A mower's front caster swivels on this part. Zero is the underside of the fork's bridge, up positive.

The fork has a 7.94 mm hole and reaches up to 12 mm, where the lower bearing rests on it. Both bearings have an 8 mm bore and are 7 wide; they sit at 12 to 19 and at 53 to 60 mm. A standard circlip for an 8 mm shaft (0.8 thick) has to keep the caster from falling out when the mower is lifted. Below, a 70 mm wheel turns with its centre 39 mm under zero and 18 mm behind the swivel axis; don't touch it.

Reckon with 100 N sideways at the lawn, 74 mm under zero. It stays wet for weeks. We need 16,000 a year.

Sideways load bends the stem most at the lower bearing's middle: 100 N × 89.5 mm is 9 N·m, or 178 MPa in an 8 mm pin. Stainless 304 bears that, if without much to spare, and doesn't rust in wet grass.

At 16,000 a year a headed pin wastes less steel than one turned from 13 mm bar. The head is 13 mm across and 2.5 high; it bears under the fork's bridge and stays about 3 mm clear of the wheel.

The shank is one plain diameter, ground for the fork's press fit and the bearings. A groove, 7.6 mm across and 0.9 wide, begins at 60 mm, right above the upper bearing. It lies beyond the bending, so it weakens nothing that counts. The pin ends 3 mm above the bearing, with a 0.6 mm chamfer to lead the bearings on.

The model, in build123d:

```python
"""Caster stem."""

import math
from build123d import *

CASTER_BEARING = (8, 22, 7)
CASTER_BEARING_Z = (86, 127)
FORK_TOP_Z = 78
FORK_T = 4
STEM_D = 8
STEM_TOP_Z = 137
CIRCLIP_GROOVE = (7.6, 0.9)


def outline(corners, grow=0.0, z=0.0):
    """A closed wire through anticlockwise corners (x, y, radius), moved outward by grow."""
    bends = []
    for k, (x, y, r) in enumerate(corners):
        here = Vector(x, y, z)
        a = (here - Vector(*corners[k - 1][:2], z)).normalized()
        b = (Vector(*corners[(k + 1) % len(corners)][:2], z) - here).normalized()
        turn = math.atan2(a.cross(b).Z, a.dot(b))
        out = Vector(a.Y + b.Y, -a.X - b.X).normalized()
        tip = here + out * (grow / math.cos(turn / 2))
        if abs(turn) > 1e-6 and r:
            radius = max(r + grow * math.copysign(1, turn), 0.3)
            back = radius * math.tan(abs(turn) / 2)
            bends.append((tip - a * back, tip - out * math.copysign(radius / math.cos(turn / 2) - radius, turn), tip + b * back))
        elif abs(turn) > 1e-6:
            bends.append((tip,))
    edges = []
    for bend, after in zip(bends, bends[1:] + bends[:1]):
        edges += [Edge.make_three_point_arc(*bend)] if len(bend) == 3 else []
        edges.append(Edge.make_line(bend[-1], after[0]))
    return Wire(edges)


def profile(plane, points):
    """A face through these points of the plane; a third number is the radius of that corner."""
    if any(len(point) > 2 for point in points):
        return plane * Face(outline([(*point, 0)[:3] for point in points]))
    return Face(Wire.make_polygon([plane.from_local_coords(point) for point in points]))


def turned(points):
    """A half section (radius, z) turned about z."""
    return Solid.revolve(profile(Plane.XZ, points), 360, Axis.Z)


FORK_SEAT_Z, STEM_HEAD = FORK_TOP_Z - FORK_T, (13, 2.5)
STEM_GRIP, STEM_BEYOND = CASTER_BEARING_Z[1] + CASTER_BEARING[2] - FORK_SEAT_Z, STEM_TOP_Z - CASTER_BEARING_Z[1] - CASTER_BEARING[2]
d = STEM_D
grip = STEM_GRIP
beyond = STEM_BEYOND

r, (head, high), (groove, slot) = d / 2, STEM_HEAD, CIRCLIP_GROOVE
with BuildPart() as pin:
    add(turned([(0, -high), (head / 2 - 0.6, -high), (head / 2, 0.6 - high), (head / 2, 0), (r, 0), (r, grip), (groove / 2, grip), (groove / 2, grip + slot), (r, grip + slot),
                (r, grip + beyond - 0.6), (r - 0.6, grip + beyond), (0, grip + beyond)]))

result = pin.part
```
